- Carries a drone's small camera and lets a fingertip tilt it from level to 30° down.
- Datum: the tilt axis, which runs across the drone; distances in mm.
- Camera: body 6.5 x 6.5, from 1.6 behind the axis to 2.0 in front; lens barrel Ø6.2, ending 6.0 in front. It goes in from behind.
- A glued cap closes the back, 3.0 behind the axis, with a plug 6.66 square.
- Bearings: a rib on each side, from 5.05 to 6.45 off the centre line, with a bore of Ø2.7 split at the axis.
- An O-ring 2.5 x 0.8 goes on each side, between this part and the rib. Squeezed by about a fifth, it holds the setting.
- Stops: two flat ribs, their tops 5.08 below the axis when level, with 30° ramps that fall forward from 1.37 behind the axis.
- The nose opening is 9.2 wide, from 6.8 below the axis to 5.9 above.
- 100,000 a year.

Friction has to hold the tilt, so the width comes first. At 8.8 mm, the gap to each rib is 0.65 mm and squeezes the 0.8 mm O-ring by 19%. It also leaves 0.2 mm to each side of the nose opening.

I mould the holder in ABS and part the mould through the two pins, so that they come out round and the block's sides draft away from them. The pins are Ø2.5 and reach just past the ribs, 13.5 mm from end to end.

A pocket 6.7 mm square, open to the back, takes the camera with 0.1 mm to spare at each side and leaves about 1 mm of wall at the sides and 1.7 mm above and below. The barrel passes through a ring of Ø8.4 that ends level with it and guards its edge. The block is 10.2 mm high, so its flat underside meets the level stop and, tilted, lies on the ramps. The face is slightly domed.

The model, in CadQuery:

```python
"""Camera holder. It tilts about y; the camera looks along +z, and +x is up when it is level."""

import math
import cadquery as cq

HOLDER_W, HOLDER_H, HOLDER_FACE, HOLDER_BACK = 8.8, 10.2, 4.5, 3
RING_D, RING_TIP = 8.4, 6
TRUNNION_D = 2.5
CRADLE_Y = (5.05, 6.45)
SENSOR_W, SENSOR_L, BARREL_D = 6.5, 3.6, 6.2


def tan(degrees):
    return math.tan(math.radians(degrees))


h, w = HOLDER_H / 2, HOLDER_W / 2
pocket = SENSOR_W / 2 + 0.1
lean = 5 * tan(0.6)

holder = (
    cq.Workplane("XZ")
    .moveTo(-h + 0.05, HOLDER_FACE - 1)
    .threePointArc((0, HOLDER_FACE), (h - 0.05, HOLDER_FACE - 1))
    .lineTo(h, 0)
    .lineTo(h - 0.04, -HOLDER_BACK)
    .lineTo(-h + 0.04, -HOLDER_BACK)
    .lineTo(-h, 0)
    .close()
    .extrude(w, both=True)
)

# the sides lean in by the draft, up and down from z = 0
drafted = (
    cq.Workplane("YZ")
    .polyline([(w, 0), (w - lean, 5), (-w + lean, 5), (-w, 0), (-w + lean, -5), (w - lean, -5)])
    .close()
    .extrude(6, both=True)
)
holder = holder.intersect(drafted)

# lens ring and trunnions
ring = (
    cq.Workplane("XY", origin=(0, 0, HOLDER_FACE - 1.5))
    .circle(RING_D / 2)
    .extrude(RING_TIP - HOLDER_FACE + 1.5)
)
trunnions = cq.Workplane("XZ").circle(TRUNNION_D / 2).extrude(CRADLE_Y[1] + 0.3, both=True)
holder = holder.union(ring).union(trunnions)

# sensor pocket, widest at the back
pocket_depth = SENSOR_L - 1.6 + HOLDER_BACK
pocket_back = 2 * (pocket + pocket_depth * tan(0.6))
sensor = (
    cq.Workplane("XY", origin=(0, 0, -HOLDER_BACK))
    .rect(pocket_back, pocket_back)
    .extrude(pocket_depth, taper=0.6)
)

# barrel bore, widest at the tip
bore_r, bore_depth = (BARREL_D + 0.28) / 2, RING_TIP - 1
barrel = cq.Solid.makeCone(
    bore_r - bore_depth * tan(0.6), bore_r, bore_depth, cq.Vector(0, 0, 1), cq.Vector(0, 0, 1)
)
holder = holder.cut(sensor).cut(cq.Workplane(obj=barrel))

result = holder
```
